Six of these bars stand round the cassette in a wafer dryer's cage and guide it as it slides in, so 240 are needed a year. Each is welded between a rear plate and a front ring whose faces are 220 mm apart; its inner face lies 105 mm from the rotor's axis, and a hoop of 130.2 mm inner radius backs it from 125 to 135 mm in front of the rear plate. The cage turns at up to 2,800 rpm, and deionised water thrown off the wafers has to get past the bars.

At 2,800 rpm the bar's own mass is its main load, so I set a 25 × 10 mm flat bar on edge, with the 25 mm pointing outward where the bending acts. Its back then lies at 130 mm radius, 0.2 mm inside the hoop at its middle and 0.1 mm at its corners.

Ten 12 mm holes at 20 mm pitch let the water run off through the bar. They also take away over a fifth of its mass.

What is left weighs 1.59 g per mm and pulls with 0.00159 × 0.1175 × 293² = 16 N/mm. Built in at plate and hoop, 125 mm apart, it bends with 16 × 125² / 12 = 21 N m. At a hole the section modulus is 926 mm³, so the stress is 23 MPa.

The bar is sawn from cold-drawn 316L flat stock, drilled in a jig and tumbled, as the cassette slides along its edges. Hot-rolled flat can be 0.5 mm too wide, and the hoop would not go over it. 316L welds to the cage and does not rust in pure water.

The part in CadQuery (millimetres):

```python
"""Guide bar."""

import cadquery as cq

CAGE_L = 220
GUIDE_W = 25
GUIDE_T = 10
GUIDE_HOLE = 12
GUIDE_HOLE_PITCH = 20

GUIDE_HOLES = [(GUIDE_W / 2, z) for z in range(GUIDE_HOLE_PITCH, CAGE_L, GUIDE_HOLE_PITCH)]

result = (
    cq.Workplane("XY")
    .box(GUIDE_W, GUIDE_T, CAGE_L, centered=(False, True, False))
    .copyWorkplane(cq.Workplane("XZ", origin=(0, -GUIDE_T / 2, 0)))
    .pushPoints(GUIDE_HOLES)
    .hole(GUIDE_HOLE)  # water runs off through these
)
```
